When a deep-sea winch hauls in a rock corer, the corer has to find its way up into an upright PVC guide tube, even if the sled leans. Design the entry at the tube's lower end. The tube is 80 mm outside and 70 mm inside. The corer is 64 mm across, with a conical top that narrows to a 10 mm tip where the line enters.

Once stowed, the corer still sticks out below the tube, and the crew must get a 6 mm bar into a hole in its side, centred 30 mm below the tube's end. A mounting plate stands 93 mm from the tube's axis. A corer that jams is pulled upward with about 100 N before the motor cuts out. Seawater, four a year.

The entry must widen the target, yet stay short enough to leave the bar hole open. A cone from 92 mm at the mouth to the tube's 70 mm bore lets the 10 mm tip arrive 41 mm off centre; the bare tube allows 30. It is 20 mm deep, so its edge stays 7 mm above the top of the bar hole.

PVC matches the tube, so the two join with solvent cement. An 80.1 mm socket, 12 mm deep, slips over the tube. Its floor meets the tube's end, so the 100 N from a jammed corer goes into the tube as a push and not into the glue.

Outside, the bell is 96 mm across at the mouth and tapers to 88 at the top, well clear of the plate. Hollow rod wastes little material, and one turning job cuts mouth and socket.

The model, in build123d:

```python
"""Guide bell."""

from build123d import *

SMALL_D = 80
GUIDE_T = 5
BELL_D, BELL_MOUTH, BELL_L, BELL_SOCKET = (96, 88), 92, 20, 12  # leads the corer in when the sled leans


def half_section(*points):
    """The half section (radius, z) of a turned piece."""
    with BuildSketch(Plane.XZ) as section:
        Polygon(*points, align=None)
    return section.sketch


GUIDE_BORE = SMALL_D - 2 * GUIDE_T
BELL_OUTLINE = [(BELL_D[1] / 2, BELL_SOCKET), (BELL_D[0] / 2, BELL_SOCKET - BELL_L), (BELL_D[0] / 2, -BELL_L)]
BELL_INSIDE = [(BELL_MOUTH / 2, -BELL_L), (GUIDE_BORE / 2, 0), (SMALL_D / 2 + 0.05, 0), (SMALL_D / 2 + 0.05, BELL_SOCKET)]

with BuildPart() as bell:
    revolve(half_section(*BELL_OUTLINE, *BELL_INSIDE), Axis.Z)

result = bell.part
```
